This piece joins the roll drive of a robot's forearm to the fork that holds the wrist. Distances run along the forearm's axis from the drive's collar.

- Collar at 0: a Ø144 face with a spigot for a Ø96 bore, 5 mm long, and a Ø4 dowel at radius 61. Its threads will be drilled to suit this piece.
- Fork at 144: a shoulder with a Ø90 H7 seat, 5 deep, and in its floor eight M6 threads on Ø72 and a Ø6 dowel. The fork swells to radius 65 just beyond.
- The fork is fitted first; the pair then goes on to the collar and must come off again in service.
- A cover ring, Ø144 outside with a Ø110.6 bore, hides the collar's screws. It goes on before the fork, rests on a flat rim between Ø137 and Ø144 at 7, and is slid back 110 toward the fork while the screws are driven.
- Four cables lie in a loose coil of Ø94 between 20 and 110, and leave through a Ø46 rubber entry at the fork.
- Worst load: 1,800 N m of bending in a crash.
- 300 a year.

The cable coil sets the bore at 96, which also fits the collar's spigot. With Ø110 outside the wall is 7 mm, and the crash bends it with 1,800,000 / 54,900 = 33 MPa. Aluminium 6061 is ample for that and light. The piece is round, so it is turned.

At the fork the bore closes to 46 for the cable entry. The end wall is 24.7 thick and takes eight M6 screws, whose heads lie inside the tube. The spigot is 4.7 long in a 5 mm seat, so that only the shoulder bears.

At the collar a Ø144 flange takes twelve M5 screws on Ø124. Straight screws would stand at radius 62, and a driver would run into the fork at 65. I lean them 10° outward on a conical seat. The driver's line is then at radius 81 when it reaches the slid-back cover ring, whose own radius is 72, and at radius 86 when it passes the fork's end, and the forearm comes off in one piece.

The model, in build123d:

```python
"""Forearm tube. z runs toward the fork; the collar's face is at z = 221 and the fork's shoulder at z = 365."""

import math
from typing import NamedTuple
from build123d import *

PLAY = 0.04                           # comes off every pilot and spigot
LEAD = 0.5                            # lead-in chamfer
RELIEF = 0.3                          # a spigot ends so far short of its seat's floor, and only its shoulder bears
PITCHES = {3: 0.5, 4: 0.7, 5: 0.8, 6: 1, 8: 1.25, 10: 1.5, 12: 1.75, 14: 1, 32: 1.5}
TAP_DRILLS = {3: 2.5, 4: 3.3, 5: 4.2, 6: 5, 8: 6.8, 10: 8.5, 12: 10.2, 14: 13, 32: 30.5}
CLEAR = {3: 3.4, 4: 4.5, 5: 5.5, 6: 6.6, 8: 9, 10: 11, 12: 13.5}
POINT = 140                           # drill point
PX = (1, 0, 0)
PY = (0, 1, 0)
PZ = (0, 0, 1)
NZ = (0, 0, -1)
O = (0, 0, 0)
CUT = Mode.SUBTRACT


def on(point, up):
    """The plane through a point whose normal is up."""
    return Plane(point, x_dir=PY if abs(up[0]) > 0.99 else Vector(PX) - Vector(up) * up[0], z_dir=up)


def polar(radius, degrees):
    return radius * math.cos(math.radians(degrees)), radius * math.sin(math.radians(degrees))


def circle_of(centre, up, diameter, count, start=0):
    """Evenly spaced points of a bolt circle."""
    return [tuple(on(centre, up).from_local_coords(polar(diameter / 2, start + 360 * k / count))) for k in range(count)]


def broken(profile):
    """The corners (d, z) of a turned section as (r, z); a third number chamfers that corner."""
    corners, out = [Vector(p[0] / 2, p[1]) for p in profile], []
    for k, (p, here) in enumerate(zip(profile, corners)):
        sides = [corners[k - 1], corners[(k + 1) % len(corners)]]
        out += [here + (s - here).normalized() * p[2] for s in sides] if len(p) > 2 else [here]
    return [(round(p.X, 4), round(p.Y, 4)) for p in out]


def turned(profile, point=O, up=PZ):
    """The solid of a turned section."""
    section = Face(Wire.make_polygon([(r, 0, z) for r, z in broken(profile)]))
    return Solid.revolve(section, 360, Axis.Z).transform_shape(on(point, up).reverse_transform)


class Holes(NamedTuple):
    """Equal holes from their mouths down. kind: drill, ream, tap, or spot for a flat bottom; sink: a countersink's diameter."""
    mouths: list
    up: tuple
    d: float
    depth: float
    kind: str = "drill"
    through: bool = False
    sink: float = 0
    above: float = 0.5
    point: float = POINT

    @property
    def drill(self):
        return {"tap": TAP_DRILLS.get(self.d), "ream": round(self.d - 0.2, 1)}.get(self.kind, self.d)

    @property
    def drilled(self):
        """The depth of the drill's full diameter."""
        return self.depth + {"tap": 2 * PITCHES.get(self.d, 0), "ream": 1}.get(self.kind, 0)

    def solids(self):
        cone = self.drill / 2 / math.tan(math.radians(self.point / 2))
        if self.through or self.kind == "spot":
            bottom = [(0, -self.depth), (self.d, -self.depth)]
        elif self.kind == "drill":
            bottom = [(0, -self.depth - cone), (self.d, -self.depth)]
        else:
            bottom = [(0, -self.drilled - cone), (self.drill, -self.drilled), (self.drill, -self.depth), (self.d, -self.depth)]
        top = [(self.d, (self.d - self.sink) / 2), (self.sink, 0), (self.sink, self.above)] if self.sink else [(self.d, self.above)]
        return [turned([*bottom, *top, (0, self.above)], mouth, self.up) for mouth in self.mouths]


def clearance(mouths, up, screw, depth, **more):
    return Holes(mouths, up, CLEAR[screw], depth, through=True, **more)


def machine(cuts):
    """Takes the machined features off the piece that is being built."""
    for cut in cuts.values():
        add(cut.solids(), mode=CUT)


TUBE_END = 365
TUBE_SPIGOT, TUBE_SEAT, TUBE_BOLTS, TAIL_BORE = 90, 5, (72, 8, 22.5), 46
COLLAR_FACE = 221
TUBE_FLANGE = 228
COLLAR_D = 144
TUBE_D = 110
TUBE_BORE = 96
COLLAR_BOLTS, SCREW_LEAN, HEAD_ROOM, COLLAR_DOWEL = (124, 12), 10, 137, (*polar(61, 15), COLLAR_FACE)
screw_seat = lambda d: TUBE_FLANGE + (HEAD_ROOM - d) / 2 * math.tan(math.radians(SCREW_LEAN))
TUBE_SCREWS = [((*polar(COLLAR_BOLTS[0] / 2, turn), screw_seat(COLLAR_BOLTS[0])), (*polar(out, turn), rise))
               for rise, out in [polar(1, SCREW_LEAN)] for turn in range(0, 360, 360 // COLLAR_BOLTS[1])]
TUBE_TIP = TUBE_END + TUBE_SEAT - RELIEF
FOREARM_TUBE = [(TUBE_BORE, COLLAR_FACE, LEAD), (COLLAR_D, COLLAR_FACE, LEAD), (COLLAR_D, TUBE_FLANGE), (HEAD_ROOM, TUBE_FLANGE), (TUBE_D, screw_seat(TUBE_D)),
                (TUBE_D, TUBE_END, LEAD), (TUBE_SPIGOT - PLAY, TUBE_END), (TUBE_SPIGOT - PLAY, TUBE_TIP, LEAD), (TAIL_BORE, TUBE_TIP, 1),
                (TAIL_BORE, TUBE_END - 20, 1), (TUBE_BORE, TUBE_END - 20)]
FOREARM_TUBE_CUTS = {
    "collar dowel": Holes([COLLAR_DOWEL], NZ, 4, 9.5, "ream", True),
    "fork screws": clearance(circle_of((0, 0, TUBE_TIP), PZ, *TUBE_BOLTS), PZ, 6, 26),
    "fork dowel": Holes([(TUBE_BOLTS[0] / 2, 0, TUBE_TIP)], PZ, 6, 9, "ream"),
    **{f"collar screw {k + 1}": clearance([seat], up, 5, 9.5) for k, (seat, up) in enumerate(TUBE_SCREWS)},
}
profile = FOREARM_TUBE
cuts = FOREARM_TUBE_CUTS

with BuildPart() as piece:
    with BuildSketch(Plane.XZ):
        with BuildLine():
            Polyline(*broken(profile), close=True)
        make_face()
    revolve(axis=Axis.Z)
    machine(cuts or {})

result = piece.part
```
